The wiper is the moving contact of a hollow-shaft potentiometer. It joins a carbon track to a carbon collector ring while a plastic rotor carries it round. Millimetres from the shaft axis; z from the circuit board.

- Rotor: 4.6 hub; flat underside at z 1.35, with ears out to radius 4.7; 0.6 pegs at (1.8, 3.7) and (−1.8, −2.9).
- Track: radius 3.7 to 4.9, surface at z 0.98. Touch it on the +x axis, which is the angle that is read.
- Collector ring: radius 2.6 to 3.5, same height.
- The track has a 1.2 gap between its ends, which must never be bridged.
- The rotor can shift 0.1 sideways and be pushed 0.1 down.
- Contact must survive dust and a million turns, with a total drag below 2 mN m.

One per sensor, 100,000 a year.

Contact force must last while the rotor shifts, so this is a spring: 0.1 mm phosphor bronze, stamped and gold plated. A closed ring centres it on the hub with 0.03 mm of play, and two pads take the pegs.

Dust calls for several fingers. Three run on the track and two on the collector, each 0.2 mm wide with 0.1 mm slits. Both brushes keep 0.2 mm of carbon at each edge, enough for the 0.1 mm shift.

The fingers are about 3.3 mm long round their arc and are formed 0.25 mm deeper than they sit. With a rigid root that gives 3 x 110,000 x (0.2 x 0.1³/12) x 0.25/3.3³ = 0.038 N each. Strain is 1.5 x 0.1 x 0.25/3.3² = 0.34%, rising to 0.48% with the rotor pushed down, which is near the limit and needs a test.

Each tip is a V 0.7 mm long, so it can't bridge the 1.2 mm gap.

CAD program (CadQuery, mm):

```python
"""Wiper, drawn as it sits on the track and the ring; before fitting, its fingers reach 0.25 mm deeper."""

from math import cos, radians, tan
import cadquery as cq

WIDTH = 11
HEIGHT = 2.2
ROOF = 0.5
BASE_T = 0.95
RING_IN = 2.65
RING_OUT = 3.45
RING_R = (RING_IN + RING_OUT) / 2
TRACK_IN = 3.7
TRACK_OUT = 4.9
TRACK_T = 0.03  # carbon over silver, as at the track's ends; the live arc is carbon alone, half as thick
TRACK_R = (TRACK_IN + TRACK_OUT) / 2
HUB_D = 4.6
FLANGE_T = 0.35
EAR_R = 4.7
SPOKE_W = 1.2
PEG_X = 1.8
PEG_BACK = 0.7
FLANGE_Z = HEIGHT - ROOF - FLANGE_T
WIPER_T, WIPER_R, PEG_HOLE_D = 0.1, 0.2, 0.7
YOKE_IN, YOKE_OUT = HUB_D / 2 + 0.03, 2.65  # a closed ring that centres it on the hub
FINGER_W, SLIT, FINGER_RUN, ROOT_L = 0.2, 0.1, 3, 0.1
CREST_RUN, CREST_ANGLE = 0.35, 30  # a V at each tip holds the shank clear, so no finger spans the track's gap
BRUSHES = [(TRACK_R, 3, FINGER_RUN, BASE_T + TRACK_T, 0), (RING_R, 2, 2.2, BASE_T + TRACK_T, 180)]
PEGS = [(way * PEG_X, way * (knee + PEG_BACK)) for way, (_, _, knee, _, _) in zip((1, -1), BRUSHES)]


def strip(points, thickness, radius):
    """Side view of a strip that is bent at the corners of its middle line."""
    line = cq.Wire.makePolygon([cq.Vector(0, y, z) for y, z in points])
    side = line.fillet(radius + thickness / 2).offset2D(thickness / 2)
    return cq.Workplane("YZ").newObject(side).toPending()


def ear_plan(radius):
    """A disc with a spoke to each side, and an ear behind each brush's knee."""
    ears = [
        cq.Location((0, 0, 0), (0, 0, 1), turn) * cq.Location((WIDTH / 2, knee + ROOT_L + WIDTH / 2, 0))
        for _, _, knee, _, turn in BRUSHES
    ]
    return (
        cq.Sketch()
        .circle(radius)
        .rect(SPOKE_W, WIDTH)
        .push(ears)
        .rect(WIDTH, WIDTH)
        .reset()
        .circle(EAR_R, mode="i")
    )


def brush_plan(radius, count, knee, reach=FINGER_RUN + CREST_RUN):
    """Curved fingers from the edge of their pad round to their tips, which reach this far from the knee."""
    plan = cq.Sketch()
    for i in reversed(range(count)):
        middle = radius + (i - (count - 1) / 2) * (FINGER_W + SLIT)
        plan = plan.circle(middle + FINGER_W / 2).circle(middle - FINGER_W / 2, mode="s")
    length = reach + ROOT_L
    return plan.push([(WIDTH / 2, knee - reach + length / 2)]).rect(WIDTH, length, mode="i").reset()


def yoke_plan():
    """Two pads for the pegs, and the ring that joins them."""
    return (
        ear_plan(YOKE_OUT)
        .circle(YOKE_IN, mode="s")
        .push(PEGS)
        .circle(PEG_HOLE_D / 2, mode="s")
        .reset()
    )


def finger_line(knee, face_z):
    """A finger's middle line in y and z: pad, knee, shank, and the V whose rounded crest lies on the face."""
    high, y = FLANGE_Z - WIPER_T / 2, knee - FINGER_RUN
    crest = face_z + WIPER_T / 2 - (WIPER_R + WIPER_T / 2) * (1 / cos(radians(CREST_ANGLE)) - 1)
    shoulder = crest + CREST_RUN * tan(radians(CREST_ANGLE))
    return [(EAR_R, high), (knee, high), (y + CREST_RUN, shoulder), (y, crest), (y - CREST_RUN, shoulder)]


wiper = cq.Workplane(origin=(0, 0, FLANGE_Z)).placeSketch(yoke_plan()).extrude(-WIPER_T)
for radius, count, knee, face_z, turn in BRUSHES:
    fingers = cq.Workplane().placeSketch(brush_plan(radius, count, knee)).extrude(HEIGHT)
    brush = strip(finger_line(knee, face_z), WIPER_T, WIPER_R).extrude(WIDTH, both=True).intersect(fingers)
    wiper = wiper.union(brush.rotate((0, 0, 0), (0, 0, 1), turn))

result = wiper
```
